At the top of a hollow machine column, one structural plate must join the skins, hold up a belt idler and take the lifting eye. x runs from front to rear, and y = 0 is the middle.

- Rear skin: a channel with its inside at x = 303 and y = ±121.5; its flanges end at x = 259.
- Side panels: inside at y = ±123.5. Front panel: inside at x = 16.5, flat to y = ±101.5.
- Gun holder: 4 mm arms rise past the plate at y = 109 to 113 on both sides, as far back as x = 24.
- Idler cheeks, welded beneath: x = 90 to 98 and 202 to 210. Four panel lugs also hang below its edges.
- Two 16 mm tensioning screws pass at x = 118 and 182, y = 45, and press down with 3.5 kN together. They sit in a guide plate above that must be adjustable sideways; it has M8 screws at x = 80 and 220, y = 45, and M6 screw tips at x = 118 and 182, y = 19.
- M16 lifting eye at x = 257, y = 0: 3 kN.

200 a year.

The outline follows the inside of the skins, so the plate also sets the column's shape while it is welded. Both front corners are notched back to x = 28 and in to y = ±101.5. The gun holder's arms pass there with 4 mm to spare behind them.

It is 8 mm S235, laser-cut. The tensioning screws press down only 20 mm from the cheeks, so the idler's load has a short way into the structure. If the rear seam alone took the lifting load, 3,000 x 46 N mm spread over 243 mm of plate would give 53 MPa.

The tensioning screws have 20 mm holes. With 2 mm all round, the screws stay free of this plate when the guide plate above is shifted to align the idler. Two M8 threads hold that plate, and two 9 mm holes clear the tips of the M6 screws. A plain 17 mm hole takes the lifting eye, whose nut sits below. Powder coating follows welding.

The part in CadQuery (millimetres):

```python
"""Head plate."""

import cadquery as cq

SKIN = 1.5
SHEET = 2
THICK_PLATE = 8
CLEAR = {3: 3.2, 4: 4.5, 5: 5.5, 6: 6.6, 8: 9, 10: 11, 12: 13, 16: 17}
EYE_SPAN = 64
TENSION_D = 16
LOCK_REACH = 26
COLUMN_FRONT, COLUMN_REAR, COLUMN_W = 15, 305, 250
FRONT_PANEL_W = 212
FRONT_RETURN = 12
FRONT_R = 3
REAR_FLANGE = 46
POST_X = 150
GUIDE_SCREWS = 140
LIFTING_EYE_X = 257
Z_BELT_Y = 45


def grid(u_span, v_span, u=0, v=0):
    """The corners of a hole pattern about (u, v); a span of 0 gives a pair."""
    return [(u + a, v + b) for a in sorted({-u_span / 2, u_span / 2}) for b in sorted({-v_span / 2, v_span / 2})]


def symmetric(*corners):
    """An outline from its half above the u axis."""
    return [*corners, *[(u, -v) for u, v in reversed(corners)]]


def column_plan(gap=0):
    """The room inside the skins, less a gap at the front and the sides."""
    front, side, rear = FRONT_PANEL_W / 2 - SKIN - FRONT_R, COLUMN_W / 2 - SKIN - gap, COLUMN_W / 2 - SKIN - SHEET - gap
    slot_end, flange_start = COLUMN_FRONT + FRONT_RETURN + 1, COLUMN_REAR - REAR_FLANGE - 1
    return symmetric((COLUMN_REAR - SHEET, rear), (flange_start, rear), (flange_start, side), (slot_end, side), (slot_end, front), (COLUMN_FRONT + SKIN + gap, front))


plate = (
    cq.Workplane("XY")
    .polyline(column_plan())
    .close()
    .extrude(THICK_PLATE)
    .edges("|Z and >X")
    .fillet(4)
    .faces(">Z")
    .workplane(origin=(0, 0, THICK_PLATE))
    .pushPoints(grid(EYE_SPAN, 0, POST_X, Z_BELT_Y))
    .hole(CLEAR[TENSION_D] + 3)
    .pushPoints(grid(EYE_SPAN, 0, POST_X, Z_BELT_Y - LOCK_REACH))
    .hole(CLEAR[8])
    .pushPoints(grid(GUIDE_SCREWS, 0, POST_X, Z_BELT_Y))
    .hole(8)
    .pushPoints([(LIFTING_EYE_X, 0)])
    .hole(CLEAR[16])
)

result = plate
```
